This part houses the mainspring of a wind-up metronome and drives the escapement. Measure from the arbor's axis and from the inner face of the clip that retains the part.

- It turns freely on a 4 mm arbor. A 9 mm spring core begins 2.0 mm from the clip.
- Spring: 5 x 0.15 x 1950 mm. Its outer end doubles back outward in a 0.95 mm radius bend, with a 5 mm tang.
- It drives a pinion of 14 teeth, module 0.5, 20°, shift +0.3, at 28 mm centres, 7:1. The pinion spans -2.4 to 5.4 mm.
- A lid closes it at 8.2 mm, with a 35.8 mm spigot. Two opposite lid feet, 4 mm wide, reach back to 0.2 mm at radius 21.4; their barbs reach radius 22 and catch at 1.5 mm.
- A plate lies 25.9 mm from the axis.

Torque is 22 N mm fully wound, and 0.4 N m if the user forces the key. Indoors, greased. 50,000 a year.

The part is a spring box and a gear at once, so I mould both in one piece of acetal, which runs on the steel arbor with a 4.2 mm bore.

The ratio asks for 98 teeth. A shift of -0.3 matches the pinion and keeps the centres at 28 mm. The tip radius is 24.85 mm, about 1 mm clear of the plate. At 0.4 N m a tooth carries 400/24.5 = 16 N, about 20 MPa at its 1.1 mm root.

The chamber has an 18 mm radius, and the strip fills about a third of the space round the core. Floor and wall are 1.6 mm, and the gear is cored out to a thin rim so that sections stay even.

The hook passes through a 1.5 mm slit. A rib outside the tang stops the hook from opening. Two windows, stepped 1.5 mm in from the floor's outer face, take the lid's barbs; they run through the floor, so the mould needs no slides.

CAD program (CadQuery, mm):

```python
"""Barrel. z = 0 is the floor's outer face, 0.2 mm from the clip's inner face, and z runs toward the lid."""

from math import acos, asin, cos, degrees, pi, radians, sin, tan
import cadquery as cq

DRAFT = 0.6
LEAN, ROD_Y = 4, -38.55
PIVOT_Z = 59
WHEEL_R = 18
WHEEL_AT = 28
TOOTH_GAP = 3
MODULE, GEAR_Z, PINION_Z, SHIFT, BACKLASH = 0.5, 98, 14, 0.3, 0.1
ARBOR_Z = 39.5
BARREL_R = 18
BARREL_WALL = 1.6
BARREL_H = 8
GEAR_W = 4.5
RIM_R = 22.4
LATCH_R = 21.4
LATCH_W = 4
LATCH_Z = 1.5
BARB = 0.6
SPRING_W = 5
HOOK_SLOT = 1.5
TANG = 5
ARBOR_RUN = 4
PLAY = 0.1


def polar(r, angle):
    return r * cos(radians(angle)), r * sin(radians(angle))


def turned(corners, angle):
    c, s = polar(1, angle)
    return [(x * c - y * s, x * s + y * c, *r) for x, y, *r in corners]


def by_staff(along, up):
    """(y, z) of a point given along the pendulum shaft and up the rod."""
    y, z = turned([(along, up)], -LEAN)[0]
    return ROD_Y + y, PIVOT_Z + z


def gear(teeth, shift, phase):
    """Sketches involute teeth, 20 degrees, with one tooth at the angle phase."""
    pitch, pressure = MODULE * teeth / 2, radians(20)
    base, root, tip = pitch * cos(pressure), pitch - MODULE * (1.25 - shift), pitch + MODULE * (1 + shift)
    thick = (pi / 2 + 2 * shift * tan(pressure) - BACKLASH / 2 / MODULE) / teeth + tan(pressure) - pressure
    flank = [(r, degrees(thick - tan(a := acos(min(base / r, 1))) + a)) for r in (root, pitch, tip)]
    rim = cq.Workplane("XY")
    for k in range(teeth):
        at = phase + k * 360 / teeth
        rise, fall = ([polar(r, at + way * a) for r, a in flank] for way in (-1, 1))
        rim = rim.lineTo(*rise[0]) if k else rim.moveTo(*rise[0])
        rim = rim.threePointArc(rise[1], rise[2]).lineTo(*fall[2]).threePointArc(fall[1], fall[0])
    return rim.close()


WHEEL_Y, WHEEL_Z = by_staff(WHEEL_AT, -WHEEL_R - TOOTH_GAP)
MESH = degrees(asin((ARBOR_Z - WHEEL_Z) / (MODULE * (GEAR_Z + PINION_Z) / 2)))

outer = BARREL_R + BARREL_WALL
floor = cq.Workplane("XY", origin=(0, 0, BARREL_WALL))

barrel = gear(GEAR_Z, -SHIFT, MESH + 180 + 180 / GEAR_Z).extrude(GEAR_W)

# the gear is cored out to its rim, but for two pads at the latches
core = (
    floor.circle(RIM_R).extrude(GEAR_W)
    .cut(floor.rect(LATCH_W + 3, 3 * RIM_R).extrude(GEAR_W))
    .union(floor.circle(BARREL_R + 0.5).extrude(GEAR_W))
)
barrel = barrel.cut(core)

# wall, slit for the spring's outer hook
slope = (BARREL_H - BARREL_WALL) * tan(radians(DRAFT))
wall = (
    cq.Workplane("XZ")
    .polyline([
        (BARREL_R, BARREL_WALL),
        (outer, BARREL_WALL),
        (outer - slope, BARREL_H),
        (BARREL_R + slope, BARREL_H),
    ])
    .close()
    .revolve(360, (0, 0, 0), (0, 1, 0))
)
slit = (
    cq.Workplane("XY", origin=(0, 0, BARREL_WALL))
    .moveTo(-outer - 1, TANG + 0.5)
    .lineTo(0.05 - outer, TANG + 0.5)
    .lineTo(0.05 - outer, -0.75 + 0.74)
    .tangentArcPoint((0.74, -0.74))
    .lineTo(-BARREL_R - 0.74, -0.75)
    .tangentArcPoint((0.74, 0.74))
    .lineTo(-BARREL_R, 0.3)
    .lineTo(1 - BARREL_R, 0.3)
    .lineTo(1 - BARREL_R, -0.75 - HOOK_SLOT)
    .lineTo(-outer - 1, -0.75 - HOOK_SLOT)
    .close()
    .val()
)
slit_top = slit.offset2D(BARREL_H * tan(radians(DRAFT)), "intersection")[0].moved(cq.Location((0, 0, BARREL_H)))
barrel = barrel.union(wall).cut(cq.Workplane(obj=cq.Solid.makeLoft([slit, slit_top], True)))

# rib behind the hook's tang, so that it can't open
rib = (
    floor.center(-outer - 1.05 - 1.9 / 2, -1 + (TANG + 1) / 2)
    .rect(1.9, TANG + 1)
    .extrude(SPRING_W + 0.4, taper=DRAFT)
)
barrel = barrel.union(rib)
barrel = barrel.cut(cq.Workplane("XY").circle(ARBOR_RUN / 2 + PLAY).extrude(BARREL_H, both=True))

# stepped windows for the lid's latches
for z, r in ((GEAR_W, LATCH_R), (LATCH_Z, LATCH_R + BARB)):
    window = (
        cq.Workplane("XY").circle(r + PLAY).circle(outer + PLAY).extrude(z)
        .intersect(cq.Workplane("XY").rect(LATCH_W + 2 * PLAY, 3 * r).extrude(z))
    )
    barrel = barrel.cut(window)

result = barrel
```
